The palm pushes on this part, which slides down over a fixed column and drives a punch through a cherry.

Datum: the centre of its mouth, z up into the part, x to the back.

- Column: 35 mm along x, 29 mm along y, its sides bowed at 120 mm radius. Its top is at z 38 at rest and must stop the part at z 100. On each y side it has a snap hook, 16 mm wide and up to 1.3 mm proud, from 9.5 to 15 mm below its top, which runs up inside the part.
- Spring: 11.7 mm outside, 9.9 mm inside, its upper end at z 100, pushing with up to 8.5 N.
- Punch: shoulder at z 72.5, then a 30 mm tail of four 0.76 mm ribs, with barbs at 3.15 mm radius. The ribs' middles lie 0.065 mm beside the axis.
- A guide collar is cemented into the mouth: 38.6 x 34.6 mm outside up to z 10, then only two cheeks along the column's y sides, on an outline of 37.6 x 33.6 mm, to z 37, each outline narrowing by 0.6° a side.

Nothing may reach below z 0, as the deck is close there at full stroke. A palm can lean on the part with 200 N. It is washed at 60 °C. Plan for 60,000 a year.

I make this an ABS injection moulding, a deep cup over a long core, with 0.6° of draft inside and out. It measures 41 x 37 mm at the mouth and is 104.5 mm long, with 1.6 mm walls. The crown is domed at 200 mm radius with a 3 mm edge, for the palm.

The 200 N should go straight into the column. A grid of 1.2 mm ribs under the crown ends at z 100, where it lands on the column's top and also seats the spring. Thin ribs stiffen the crown with less risk of sink marks than a solid block.

A 9 mm boss hangs down inside the spring to z 72.5 and takes the punch's shoulder. Its socket has four grooves that key the ribs. They taper to less than 0.76 mm wide, so they grip the strip, and the barbs bite into their floors.

Four ribs on the side walls close on the column's top from 0.8 to 0.1 mm of play, so the guide is tightest at the end of the stroke. Their faces are flat and widen with the draft, so their inner edges meet the bowed sides first. As drawn, 0.1 mm is too little between two mouldings and the sleeve may bind: the faces must go back by 0.1 mm, to leave 0.2 mm, before the tool is cut. The mouth is thinned to 1.1 mm for the collar.

The part in FreeCAD (millimetres):

```python
"""Push sleeve. Takes the palm's push and carries the punch."""

from math import radians, sin, sqrt, tan
import FreeCAD as App
import Part
from FreeCAD import Vector

WALL = 2
DRAFT = 0.6  # degrees, in polished tools
SLOPE = tan(radians(DRAFT))
COLUMN_PLAN = (-17.5, 17.5, 14.5, 0, 50, 50, 120, 7)
SLEEVE_PLAN = (-20.5, 20.5, 18.5, 0, 50, 50, 120, 11.5)
STROKE = 62  # takes the column's top from z 38 to z 100 in the part
STRIPPER_Z = 6
SIDE = COLUMN_PLAN[2]
COLUMN_TOP = 111
SLEEVE_Z, SLEEVE_L, DOME_R, SLEEVE_EDGE_R = 73, 104.5, 200, 3
SLEEVE_WALL, REBATE_WALL, RIB, RIB_PITCH, GUIDE_SPAN = 1.6, 1.1, 1.2, 8, 21
BOSS_D, BOSS_BORE, GROOVE_W = 9, 4.5, 1.15  # the grooves narrow to less than the strip
COLLAR_H = 10
GUIDE_PLAY = 0.2
TIP_Z = STRIPPER_Z + 0.5
PUNCH_L = 169
STRIP = 0.76
TAIL_R = 3
TAIL_L = 30
SHOULDER = PUNCH_L - TAIL_L
RIB_ROOT = 2 * STRIP * sin(radians(45))  # the punch is two bent angles of strip, back to back: each bend ends here, and its crest lies on the axis
RIB_MID = RIB_ROOT - 1.5 * STRIP


def barrel(plan, inset=0):
    """An outline of four bowed sides with round corners."""
    front, back, half, widest, front_r, back_r, side_r, corner_r = plan
    sides = [
        (Vector(back, 0, 0), Vector(-1, 0, 0), back_r),
        (Vector(widest, half, 0), Vector(0, -1, 0), side_r),
        (Vector(front, 0, 0), Vector(1, 0, 0), front_r),
        (Vector(widest, -half, 0), Vector(0, 1, 0), side_r),
    ]
    corners = []
    for i in range(4):
        point_1, inward_1, radius_1 = sides[i]
        point_2, inward_2, radius_2 = sides[(i + 1) % 4]
        centre_1 = point_1 + inward_1 * radius_1
        centre_2 = point_2 + inward_2 * radius_2
        # The corner's centre lies where the two sides, moved in by its radius, cross
        reach_1, reach_2 = radius_1 - corner_r, radius_2 - corner_r
        span = (centre_2 - centre_1).Length
        along = (centre_2 - centre_1).normalize()
        left = Vector(-along.y, along.x, 0)
        a = (reach_1 ** 2 - reach_2 ** 2 + span ** 2) / (2 * span)
        centre = centre_1 + along * a + left * sqrt(reach_1 ** 2 - a ** 2)
        start = (centre - centre_1).normalize()
        end = (centre - centre_2).normalize()
        middle = (start + end).normalize()
        corners.append([centre + d * (corner_r - inset) for d in (start, middle, end)])
    edges = []
    for i, (point, inward, radius) in enumerate(sides):
        edges.append(Part.Arc(corners[i - 1][2], point + inward * inset, corners[i][0]).toShape())
        edges.append(Part.Arc(*corners[i]).toShape())
    return Part.Wire(edges)


def sleeve_taper(inset, length):
    top = barrel(SLEEVE_PLAN, inset + length * SLOPE).translated(Vector(0, 0, length))
    return Part.makeLoft([barrel(SLEEVE_PLAN, inset), top], True, True)


def sleeve_form(wall=0, crown=0):
    """The sleeve's domed outside, or the room within its wall and crown."""
    dome = (
        Part.makeSphere(DOME_R - crown)
        .rotated(Vector(0, 0, 0), Vector(0, 1, 0), 90)
        .translated(Vector(0, 0, SLEEVE_L - DOME_R))
    )
    form = sleeve_taper(wall, SLEEVE_L + 1).common(dome)
    top = max(form.Faces, key=lambda face: face.CenterOfMass.z)
    return form.makeFillet(SLEEVE_EDGE_R - wall, top.Edges)


def rectangle(length, width, z):
    x, y = length / 2, width / 2
    return Part.makePolygon(
        [Vector(-x, -y, z), Vector(x, -y, z), Vector(x, y, z), Vector(-x, y, z), Vector(-x, -y, z)]
    )


def flared_rib(length, width, z, height):
    """A rib that widens upwards by the draft, with sharp corners."""
    flare = 2 * height * SLOPE
    return Part.makeLoft(
        [rectangle(length, width, z), rectangle(length + flare, width + flare, z + height)], True, True
    )


def socket_outline(inset):
    """The bore and its four grooves, with the corners between them rounded by the inset."""
    bore_r = BOSS_BORE / 2
    grooves = []
    for turn, mid in ((0, RIB_MID), (90, -RIB_MID), (180, RIB_MID), (270, -RIB_MID)):
        rotation = App.Rotation(Vector(0, 0, 1), turn)
        flanks = []
        for side in (-1, 1):
            y = mid + side * GROOVE_W / 2
            corner = Vector(sqrt(bore_r ** 2 - y ** 2), y, 0)
            to_bore = corner * (-1 / bore_r)
            to_groove = Vector(0, -side, 0)
            middle = (to_bore + to_groove).normalize()
            points = [corner + d * inset for d in (to_bore, middle, to_groove)]
            points.append(Vector(TAIL_R - inset, y - side * inset, 0))
            flanks.append([rotation.multVec(p) for p in points])
        grooves.append(flanks)
    edges = []
    for i in range(4):
        low, high = grooves[i]
        following = grooves[(i + 1) % 4][0]
        bore_mid = (high[0] + following[0]).normalize() * (bore_r - inset)
        edges += [
            Part.LineSegment(low[3], high[3]).toShape(),
            Part.LineSegment(high[3], high[2]).toShape(),
            Part.Arc(high[2], high[1], high[0]).toShape(),
            Part.Arc(high[0], bore_mid, following[0]).toShape(),
            Part.Arc(following[0], following[1], following[2]).toShape(),
            Part.LineSegment(following[2], following[3]).toShape(),
        ]
    return Part.Wire(edges)


boss_z, stop_z = TIP_Z + SHOULDER - SLEEVE_Z, COLUMN_TOP + STROKE - SLEEVE_Z
room = sleeve_form(SLEEVE_WALL, WALL)

# Side ribs: with the front and back walls, they close on the column's top as the punch goes through the fruit
crest = SIDE - GUIDE_SPAN ** 2 / (8 * COLUMN_PLAN[6]) + GUIDE_PLAY + STROKE * SLOPE
side_rib = flared_rib(RIB, 2 * RIB, stop_z - STROKE, SLEEVE_L)
room = room.cut(
    [
        side_rib.translated(Vector(x, y, 0))
        for x in (-GUIDE_SPAN / 2, GUIDE_SPAN / 2)
        for y in (-(crest + RIB), crest + RIB)
    ]
)

# Boss, and a grid of ribs that seats the spring and stops on the column's top
boss_l = SLEEVE_L - boss_z
boss = Part.makeCone(BOSS_D / 2, BOSS_D / 2 + boss_l * SLOPE, boss_l, Vector(0, 0, boss_z))
room = room.cut(boss)
grid_rib = flared_rib(2 * SLEEVE_PLAN[1], RIB, stop_z, SLEEVE_L - stop_z)
for turn in (0, 90):
    ribs = [
        grid_rib.translated(Vector(0, y, 0)).rotated(Vector(0, 0, 0), Vector(0, 0, 1), turn)
        for y in (-RIB_PITCH, 0, RIB_PITCH)
    ]
    room = room.cut(ribs)
room = room.removeSplitter()

sleeve = sleeve_form().cut(room).cut(sleeve_taper(REBATE_WALL, COLLAR_H))

# Socket for the punch: four grooves key its ribs, and the barbs bite into their floors
SHARP = 0.001  # the corners between bore and grooves start all but sharp, and round off upwards
socket = Part.makeLoft(
    [
        socket_outline(SHARP).translated(Vector(0, 0, boss_z)),
        socket_outline(TAIL_L * SLOPE).translated(Vector(0, 0, boss_z + TAIL_L)),
    ],
    True,
    True,
)
sleeve = sleeve.cut(socket).removeSplitter()

result = sleeve
Part.show(result)
```
